What closes on the clay pipe is a pair of curved sheets, one in each jaw of a robot's gripper.

- The pipe's barrel is 310 mm across and straight for 955 mm. It is brittle, so the force must be spread.
- A 3 mm rubber lining is glued to the inside.
- Two 15 mm steel ribs lie against the outside, 120 mm above and below the middle. They hold the sheet over 130° of the pipe's round.
- A 25 mm tube stiffens each curved end edge.
- Each jaw presses with 830 N.
- The gripper counts as payload, so mass matters.
- Clay dust and moisture; 3,000 a year.

The lining sets the inner radius: 155 + 3 = 158 mm. The sheet covers the ribs' 130°, which leaves a gap of 50° on each side between the two jaws.

I make it 640 mm high, about two thirds of the straight barrel. The 830 N then spread over some 280 x 640 mm, less than 0.005 MPa on the clay.

With ribs and edge tubes to keep its shape, 3 mm of S235 is enough. It takes the welds without burning through, and weighs about 5 kg.

The blank is laser-cut flat, about 362 mm wide, and then rolled. The same cut makes its perforation: eleven columns of twenty openings, 30 mm apart in height. Ten columns are 8 mm holes, and one near the edge has upright slots, 20 x 8 mm, save in the four rows next to the ribs. Slots there, centred 105 and 135 mm above and below the middle, would run 2.5 mm under the ribs, so the ribs' welds would cross open slots and burn through at their edges. These four openings are therefore 8 mm holes like the rest, which end 3.5 mm short of the ribs and leave room for a 3 mm fillet. Paint follows after welding, before the lining goes in.

The model, in build123d:

```python
"""Jaw shell."""

import math
from types import SimpleNamespace as Sizes
from build123d import *

PIPE = Sizes(x=395, d=310, wall=20, z=(-620, 450), socket=(400, 85))
SHELL = Sizes(t=3, lining=3, high=640, angles=(205, 335), hole=8, columns=11, rows=20, pitch=30, seam=(8, 20), beside=(5, 6, 13, 14), rim=(25, 2))  # seam: the column of slots near its tip, and their length; beside: the rows next to the ribs, where it has holes


def on_x(x, y=0, z=0, way=1):
    """A frame whose z runs along x."""
    return Plane((x, y, z), x_dir=(0, 1, 0), z_dir=(way, 0, 0)).location


def outline(corners):
    """A face through corners (x, y) or (x, y, radius)."""
    ends, edges = [], []
    for k, corner in enumerate(corners):
        p = Vector(*corner[:2])
        if len(corner) == 2:
            ends.append((p, None, p))
            continue
        u, v = ((Vector(*corners[i % len(corners)][:2]) - p).normalized() for i in (k - 1, k + 1))
        half = math.acos(u.dot(v)) / 2
        run = corner[2] / math.tan(half)
        ends.append((p + u * run, p + (u + v).normalized() * corner[2] * (1 / math.sin(half) - 1), p + v * run))
    for (a, mid, b), following in zip(ends, ends[1:] + ends[:1]):
        if mid is not None:
            edges.append(Edge.make_three_point_arc(a, mid, b))
        if (following[0] - b).length > 1e-6:
            edges.append(Edge.make_line(b, following[0]))
    return Face(Wire(edges))


def rectangle(x0, x1, y0, y1):
    return outline([(x0, y0), (x1, y0), (x1, y1), (x0, y1)])


def prism(face, z0, z1):
    return Solid.extrude(Pos(0, 0, z0) * face, (0, 0, z1 - z0))


SHELL_R = PIPE.d / 2 + SHELL.lining  # inner radius
SHELL_SWEEP = SHELL.angles[1] - SHELL.angles[0]
SHELL_HOLE, SHELL_SLOT = Face(Wire.make_circle(SHELL.hole / 2)), SlotOverall(SHELL.seam[1], SHELL.hole, rotation=90).face()
SHELL_HOLES = [(SHELL_SWEEP * (i + 0.5) / SHELL.columns, SHELL.pitch * (k - (SHELL.rows - 1) / 2), SHELL_SLOT if i == SHELL.seam[0] and k not in SHELL.beside else SHELL_HOLE)
               for i in range(SHELL.columns) for k in range(SHELL.rows)]  # angle, height, shape
r = SHELL_R
t = SHELL.t
holes = SHELL_HOLES

with BuildPart() as sheet:
    revolve(Plane.XZ * rectangle(r, r + t, -SHELL.high / 2, SHELL.high / 2), Axis.Z, SHELL_SWEEP)
    if holes:
        add([Rot(0, 0, a) * on_x(r, 0, z) * prism(shape, -2, t + 2) for a, z, shape in holes], mode=Mode.SUBTRACT)

result = sheet.part
```
